The hollow outer link of a door-opener robot turns on an elbow reducer and carries a lifting column. Heights count from the reducer's seat, distances from its axis. The reducer case is 200 mm across, with a 156 mm spigot, eight M8 screws on a 178 mm circle and a 6 mm locating pin 89 mm ahead. The column's flat rear stands 385 mm ahead, with four M8 screws 48 mm to either side at 168 and 248 mm, two 6 mm pins at 208 mm, and a 78 × 40 mm cable window at 242 mm. A motor 80 mm square stands 81 mm ahead and reaches 235 mm up; it goes in from above, under a separate cover. An end stop 50 mm across sweeps below at 140 mm radius, its top at 6 mm, and may hit with 25 kN at 152°. Column and door load the front joint with 314 N m. The inside holds purge air in a solvent-laden booth. We need 200 a year.

A closed, tapering shell with machined seats at both ends suits cored sand casting at 200 a year. A356 pours well and keeps the swinging mass down. The wall is 7 mm with 1.5° draft. The front is 15 mm thick, because the 314 N m pulls on its upper screws with 2 kN each at most.

The top is cut along a plane that rises 20° toward the column. That opens a mouth long enough to lower motor and gears in, and still leaves a tall front face for the column. Seven M6 threads hold the cover.

The reducer's spigot bore, its seat and the column face are milled, as they set the arm's geometry. The belly is cast at least 3 mm clear of the sweeping stop. One lug, 82 mm wide, hangs into its path and meets it at 152°. A keel under the front has a 9 mm eye.

CAD program (FreeCAD, mm):

```python
"""Elbow housing. The origin lies on the reducer's axis, 226 mm below its seat; x runs toward the column."""

import math

import FreeCAD as App
import Part
from FreeCAD import Vector

UP = Vector(0, 0, 1)
BACK = Vector(-1, 0, 0)
RIGHT = Vector(0, -1, 0)
ACROSS = Vector(0, 1, 0)
BOTH = (1, -1)
PITCH = {6: 1, 8: 1.25}  # ISO 261
CLEAR = {8: 9}  # ISO 273, medium
PLAY = 0.04  # how far off a plane a face's middle may lie and still count as in it
PRESS = 0.02  # the reamer's undersize where an m6 dowel stays
LEAD_IN = 0.5
EDGE_BREAK = 0.3  # cut edges that a hand meets are dressed before painting
DRAFT = 1.5


def polar(r, angle):
    return r * math.cos(math.radians(angle)), r * math.sin(math.radians(angle))


def slope(angle):
    return math.tan(math.radians(angle))


def circle_of(pcd, count, start=0):
    return [polar(pcd / 2, start + 360 * k / count) for k in range(count)]


def mirrored(*points):
    return [(a, s * b) for a, b in points for s in (BOTH if b else (1,))]


OUTER_ARM = 580
SEAT, SPIGOT, CASE_PCD, CASE_N = 226, 156, 178, 8
CASE_TOP = 30
TIP_FLAT_D = 206
HOUSING_FRONT, HOUSING_TOP = 385, 532
HOUSING_ROWS = [(0, 123, 190, 545, 368, 3.5, 3.4), (25, 121, 193, 545, 371, 3.5, 3.5), (60, 115, 203, 545, 378, 3.6, 3.7), (130, 103, 234, 545, 395, 4, 4.5),
                (240, 85, 274, 545, 415, 5, 6), (340, 69, 310, 543, 430, 7, 7.5), (HOUSING_FRONT + 8, 64, 326, 542, 435, 8, 8)]
HOUSING_WALL, FRONT_WALL = 7, 15
HOUSING_ROOM = [(-130, 254), (HOUSING_FRONT - FRONT_WALL, 254), (HOUSING_FRONT - FRONT_WALL, 508), (364, 523), (355, 523), (-130, 346)]
SEAM_Z, SEAM_ANGLE = 413, 20
SEAM = App.Placement(Vector(0, 0, SEAM_Z), App.Rotation(ACROSS, -SEAM_ANGLE)) * App.Placement(Vector(-7, 0, 0), App.Rotation())
HOUSING_MOUTH = (102, 272, 60, 30)
LID_SCREWS = mirrored((-83, 78), (70, 108), (240, 78), (326, 0))
KEEL, KEEL_W = [(150, 246), (384, 292), (418, 292), (422, 310), (384, 316), (378, 328), (150, 250)], 40
KEEL_EYE = (405, 302)
HOUSING_LUG, HOUSING_LUG_W = [(104, 210), (160, 210), (164, 256), (104, 248)], 82
DAMPER_WAY = [(106, 190), (111, 235), (170, 238), (170, 190)]  # the belly is cast clear of the stop's damper, up to the lug
HOUSING_BOSS, HOUSING_BOSS_D = (0, 128, 340), 32
RATING_PAD = (324, 411, 40, 24, 77)  # along, height, length, width, out to
COLUMN_BOLTS, COLUMN_DOWELS = mirrored((394, 48), (474, 48)), mirrored((434, 48))  # height, across; a long driver reaches them over the rim
WINDOW_Z = 468
WINDOW = (78, 40)
CHEEK_Z = 497
POCKET_R = 10


def bore(at, way, d, depth):
    return [Part.makeCylinder(d / 2, depth + 0.6, p - way * 0.6, way) for p in at]


def blind(at, way, d, thread):
    """Threads at their nominal diameter, with the core drilled three pitches deeper."""
    core = round(d - PITCH[d] + 0.01, 1)
    return bore(at, way, d, thread) + bore(at, way, core, thread + 3 * PITCH[d])


def outline(points):
    return Part.makePolygon([*points, points[0]])


def upright(points, y=0):
    return outline([Vector(x, y, z) for x, z in points])


def panel(length, width, r, z=0):
    """A rectangle with round corners."""
    a, b = length / 2 - r, width / 2 - r
    arcs, edges = [], []
    for k, (x, y) in enumerate([(a, b), (-a, b), (-a, -b), (a, -b)]):
        ends = [polar(r, 90 * k + t) for t in (0, 45, 90)]
        arcs.append(Part.Arc(*[Vector(x + u, y + v, z) for u, v in ends]))
    for arc, after in zip(arcs, [*arcs[1:], arcs[0]]):
        edges += [arc.toShape(), Part.LineSegment(arc.EndPoint, after.StartPoint).toShape()]
    return Part.Wire(edges)


def pear(r, front, half, corner):
    """Round behind the axis, tapering to a square nose with round corners."""
    cx, cy = front - corner, half - corner
    angle = math.degrees(math.atan2(cy, cx) + math.acos((r - corner) / math.hypot(cx, cy)))
    (ax, ay), (bx, by), (mx, my) = polar(r, angle), polar(corner, angle), polar(corner, angle / 2)
    a, b = Vector(ax, ay, 0), Vector(ax, -ay, 0)
    c, d = Vector(cx + bx, -cy - by, 0), Vector(front, -cy, 0)
    e, f = Vector(front, cy, 0), Vector(cx + bx, cy + by, 0)
    return Part.Wire([part.toShape() for part in (
        Part.Arc(a, Vector(-r, 0, 0), b),
        Part.LineSegment(b, c),
        Part.Arc(c, Vector(cx + mx, -cy - my, 0), d),
        Part.LineSegment(d, e),
        Part.Arc(e, Vector(cx + mx, cy + my, 0), f),
        Part.LineSegment(f, a))])


def inset(points, d):
    """A counterclockwise polygon with each side moved in by d."""
    out = []
    for before, corner, after in zip([points[-1], *points], points, [*points[1:], points[0]]):
        p, q = math.dist(before, corner), math.dist(corner, after)
        ux, uy = (before[1] - corner[1]) / p, (corner[0] - before[0]) / p
        vx, vy = (corner[1] - after[1]) / q, (after[0] - corner[0]) / q
        k = d / (1 + ux * vx + uy * vy)
        out.append((corner[0] + k * (ux + vx), corner[1] + k * (uy + vy)))
    return out


def drafted(points, width, taper):
    """An upright rib, thickest at its middle plane."""
    return Part.makeLoft([upright(inset(points, abs(y) * slope(taper)), y) for y in (-width / 2, 0, width / 2)], True, True)


def spin(wire, angle=360):
    solid = Part.Face(wire).revolve(Vector(0, 0, 0), UP, angle)
    if solid.Volume < 0:
        solid.reverse()
    return solid


def beyond(plane):
    """All that lies above a plane."""
    return Part.makeBox(1600, 800, 800, Vector(-800, -400, 0)).transformed(plane.toMatrix())


def lies_in(face, plane):
    if not isinstance(face.Surface, Part.Plane):
        return False
    level = abs(face.Surface.Axis.dot(plane.Rotation.multVec(UP))) > 0.99999
    return level and abs(plane.inverse().multVec(face.CenterOfMass).z) < PLAY


def break_rims(part, *planes):
    """Breaks the outlines of a casting's faces in those planes."""
    rims = [edge for plane in planes for face in part.Faces if lies_in(face, plane) for edge in face.OuterWire.Edges]
    return part.makeChamfer(EDGE_BREAK, [e for e in part.Edges if any(e.isSame(rim) for rim in rims)])


def row_at(rows, x):
    """The row at x, on curves that pass through the given rows, never overshoot them and run level into a barrel."""
    rates = [[(v - u) / (b[0] - a[0]) for u, v in zip(a[1:], b[1:])] for a, b in zip(rows, rows[1:])]
    still = [0] * len(rates[0])
    slopes = [still, *([2 * p * q / (p + q) if p * q > 0 else 0 for p, q in zip(a, b)] for a, b in zip(rates, rates[1:])), rates[-1]]
    k = min(sum(r[0] <= x for r in rows), len(rows) - 1) - 1
    h = rows[k + 1][0] - rows[k][0]
    t = (x - rows[k][0]) / h
    return [x, *((1 + 2 * t) * (1 - t) ** 2 * a + t * (1 - t) ** 2 * h * p + t * t * (3 - 2 * t) * b + t * t * (t - 1) * h * q for a, b, p, q in zip(rows[k][1:], rows[k + 1][1:], slopes[k], slopes[k + 1]))]


def spline(points, first, last):
    """A smooth cubic through points at unit steps, with the given end derivatives."""
    n = len(points) - 1
    rates = [first, *[(b - a) * 0.5 for a, b in zip(points, points[2:])], last]
    for _ in range(40):
        for k in range(1, n):
            rates[k] = ((points[k + 1] - points[k - 1]) * 3 - rates[k - 1] - rates[k + 1]) * 0.25
    ahead = [p + m * (1 / 3) for p, m in zip(points, rates)]
    behind = [p - m * (1 / 3) for p, m in zip(points, rates)]
    poles = [points[0], ahead[0], *[ahead[k] * 2 - behind[k + 1] for k in range(1, n)], behind[n], points[n]]
    curve = Part.BSplineCurve()
    curve.buildFromPolesMultsKnots(poles, [4] + [1] * (n - 1) + [4], [float(k) for k in range(n + 1)], False, 3)
    return curve.toShape()


def flank(row, side, wall):
    """One side of a section, from crown to keel, leaving the parting with draft."""
    x, half, bottom, top, mid, above, below = row
    points, count = [], 20
    for k in range(count + 1):
        v, u = polar(1, 180 * k / count)
        high, power = (top - mid - wall, above) if v > 0 else (mid - bottom - wall, below)
        r = (abs(u) ** power + abs(v) ** power) ** (-1 / power)
        y = (half - wall) * u * r if 0 < k < count else 0
        points.append(Vector(x, side * y, mid + v * r * (high - y * slope(DRAFT))))
    step = (half - wall) * math.pi / count
    return spline(points, *[Vector(0, s * side, -slope(DRAFT)) * step for s in BOTH])


def link_body(rows, wall=0):
    """A link lofted through its rows, with an upright barrel at its root."""
    count = round(rows[-1][0] / 28)
    laid = [row_at(rows, rows[-1][0] * k / count) for k in range(count + 1)]
    link = Part.makeLoft([Part.Wire([flank(row, s, wall) for s in BOTH]) for row in laid], True, False, False, 8)
    edge = flank(laid[0], 1, wall)
    chord = Part.makeLine(edge.Vertexes[-1].Point, edge.Vertexes[0].Point)
    return link.fuse(spin(Part.Wire([edge, chord]), 180)).removeSplitter()


def housing_skin():
    roof = [(0, HOUSING_TOP), *[(s * 150, HOUSING_TOP - 150 * slope(DRAFT) + h) for s, h in ((1, 0), (1, 50), (-1, 50), (-1, 0))]]
    above = Part.Face(outline([Vector(-2 * HOUSING_FRONT, y, z) for y, z in roof])).extrude(Vector(4 * HOUSING_FRONT, 0, 0))
    return link_body(HOUSING_ROWS).cut(above)


def housing_outside():
    x, z, length, width, out = RATING_PAD
    skin = housing_skin().cut(spin(upright(DAMPER_WAY)))
    extras = [drafted(KEEL, KEEL_W, 2 * DRAFT), drafted(HOUSING_LUG, HOUSING_LUG_W, 2 * DRAFT)]
    d = 12 * slope(4 * DRAFT)
    pad = Part.makeLoft([panel(length, width, 5), panel(length - 2 * d, width - 2 * d, 5 - d, 12)], True, True)
    for s in BOTH:
        place = App.Placement(Vector(x, s * (out - 12), z), App.Rotation(Vector(1, 0, 0), -90 * s))
        extras.append(pad.transformed(place.toMatrix()))
        extras.append(Part.makeCone(HOUSING_BOSS_D / 2 - 4, HOUSING_BOSS_D / 2, 9, Vector(HOUSING_BOSS[0], s * HOUSING_BOSS[1], HOUSING_BOSS[2]), Vector(0, -s, 0)))
    for extra in extras:
        skin = skin.fuse(extra)
    return skin.removeSplitter()


def housing_room():
    half = HOUSING_ROWS[0][1]
    return link_body(HOUSING_ROWS, HOUSING_WALL).common(Part.Face(upright(HOUSING_ROOM, -half)).extrude(Vector(0, 2 * half, 0)))


def window():
    place = App.Placement(Vector(HOUSING_FRONT, 0, WINDOW_Z), App.Rotation(ACROSS, 90))
    return Part.Face(panel(WINDOW[1], WINDOW[0], POCKET_R)).extrude(Vector(0, 0, -FRONT_WALL - 1)).transformed(place.toMatrix())


HOUSING_HOLES = [
    # case
    *blind([Vector(x, y, SEAT) for x, y in circle_of(CASE_PCD, CASE_N, 180 / CASE_N)], UP, 8, 18),
    # case pin
    *bore([Vector(CASE_PCD / 2, 0, SEAT)], UP, 6 - PRESS, 10),
    # lid
    *blind([SEAM.multVec(Vector(x, y, 0)) for x, y in LID_SCREWS], SEAM.Rotation.multVec(Vector(0, 0, -1)), 6, 10),
    # column
    *bore([Vector(HOUSING_FRONT, y, z) for z, y in COLUMN_BOLTS], BACK, CLEAR[8], FRONT_WALL),
    # dowels
    *bore([Vector(HOUSING_FRONT, y, z) for z, y in COLUMN_DOWELS], BACK, 6 - PRESS, FRONT_WALL),
    # eye
    *bore([Vector(KEEL_EYE[0], KEEL_W / 2, KEEL_EYE[1])], RIGHT, 9, KEEL_W)]
for s in BOTH:  # plugs
    HOUSING_HOLES += bore([Vector(HOUSING_BOSS[0], s * HOUSING_BOSS[1], HOUSING_BOSS[2])], Vector(0, -s, 0), 10, 14)

housing = housing_outside().cut(beyond(SEAM))
rim_z = KEEL[4][1] + 1
housing = housing.cut(Part.makeBox(OUTER_ARM - HOUSING_FRONT, 200, 2 * HOUSING_TOP - rim_z, Vector(HOUSING_FRONT, -100, rim_z)))
bevel = App.Placement(Vector(HOUSING_FRONT, 0, CHEEK_Z), App.Rotation(ACROSS, 90 - SEAM_ANGLE))
housing = housing.cut(beyond(bevel))
front = App.Placement(Vector(HOUSING_FRONT, 0, 0), App.Rotation(ACROSS, 90))
housing = break_rims(housing, SEAM, bevel, front)
housing = housing.cut(Part.makeCylinder(TIP_FLAT_D / 2, SEAT))
housing = housing.cut(Part.Face(pear(*HOUSING_MOUTH)).extrude(Vector(0, 0, -30)).transformed(SEAM.toMatrix()))
# A bore with a lead-in at its mouth.
housing = housing.cut(spin(upright([(0, SEAT), (SPIGOT / 2 + LEAD_IN, SEAT), (SPIGOT / 2, SEAT + LEAD_IN), (SPIGOT / 2, SEAT + CASE_TOP), (0, SEAT + CASE_TOP)])))
housing = housing.cut(window())
housing = housing.cut(housing_room())
for hole in HOUSING_HOLES:
    housing = housing.cut(hole)

result = housing.removeSplitter()
Part.show(result)
```
